- Takes power from a drive sprocket and turns the sprocket that pulls a sweep's paddle chain.
- Datum: the paddle-chain sprocket's mid-plane; plus is toward the drive.
- Paddle-chain sprocket: bore 31.8 mm, hub 31.75 mm long, 7.94 mm square key 31.75 mm long.
- Drive sprocket: same bore, hub from +229.5 to +264.4 mm, 6.35 mm square key 31.75 mm long.
- Housing bearings: 31.75 mm bores, rings from 140.7 to 178.7 mm on both sides.
- Drive-case bearings: same bore, rings at +180.8 to +210.8 and +267.2 to +297.2 mm.
- Rings and sprockets are slid on and held by set screws.
- Load: 120 Nm at 300 rpm, with 2.2 kN of chain pull at the datum.
- Grain dust. One per sweep, 400 a year.

The bearings settle the diameter: 31.71 mm slips into 31.75 mm bores when plated. The strength is then checked at the wider keyseat, where a 27.2 mm circle of metal remains. 120 Nm gives 30 MPa of shear, and 2.2 kN midway between the housing bearings about 90 MPa of bending.

That bending reverses every turn and the keyseat concentrates it, so I use C45 rather than mild steel. The bar has its ends turned and keyseats milled, is ground, and is zinc plated.

There are no shoulders, because everything slides on and is held by set screws. The shaft is 484 mm long, from -185 to +299 mm, and passes every ring. The 2 mm end chamfers lead the rings on. Both keyseats are 40 mm long with round ends, so the 31.75 mm keys lie on their straight part.

CAD program (FreeCAD, mm):

```python
"""Head shaft."""

import FreeCAD as App
import Part
from FreeCAD import Vector
from math import sqrt

SPROCKET_W = 19
DRIVE_HUB_END = 25.4
BORE, CHAMFER = 31.75, 2  # 1-1/4 bearing bore
SHAFT_D = BORE - 0.04  # slips into the bearings when plated
KEY = 7.94
DRIVE_KEY = 6.35
KEYSEAT_L = 40
KEY_TOP = {key: sqrt(SHAFT_D**2 - key**2) / 2 + key / 2 for key in (KEY, DRIVE_KEY)}
DRIVE_KEY_Z = (DRIVE_HUB_END - SPROCKET_W / 2) / 2
UPPER_CHAIN_Y, KIT_SHAFT_END = 239, 60
UPPER_KEYSEAT = (UPPER_CHAIN_Y + DRIVE_KEY_Z, DRIVE_KEY)
SHAFTS = {"Head shaft": (-185, UPPER_CHAIN_Y + KIT_SHAFT_END, [(0, KEY), UPPER_KEYSEAT])}  # ends, and each keyseat's middle and width


def make_shaft(start, end, keyseats):
    shaft = Part.makeCylinder(SHAFT_D / 2, end - start, Vector(0, 0, start))
    rims = [edge for edge in shaft.Edges if isinstance(edge.Curve, Part.Circle)]
    shaft = shaft.makeChamfer(CHAMFER, rims)
    for middle, key in keyseats:
        x = KEY_TOP[key] - key
        r = key / 2
        bottom = middle - KEYSEAT_L / 2
        top = middle + KEYSEAT_L / 2
        p1 = Vector(x, r, bottom + r)
        p2 = Vector(x, r, top - r)
        p3 = Vector(x, -r, top - r)
        p4 = Vector(x, -r, bottom + r)
        outline = Part.Wire([
            Part.LineSegment(p1, p2).toShape(),
            Part.Arc(p2, Vector(x, 0, top), p3).toShape(),
            Part.LineSegment(p3, p4).toShape(),
            Part.Arc(p4, Vector(x, 0, bottom), p1).toShape(),
        ])
        keyseat = Part.Face(outline).extrude(Vector(key, 0, 0))
        shaft = shaft.cut(keyseat)
    return shaft


result = make_shaft(*SHAFTS["Head shaft"])
Part.show(result)
```
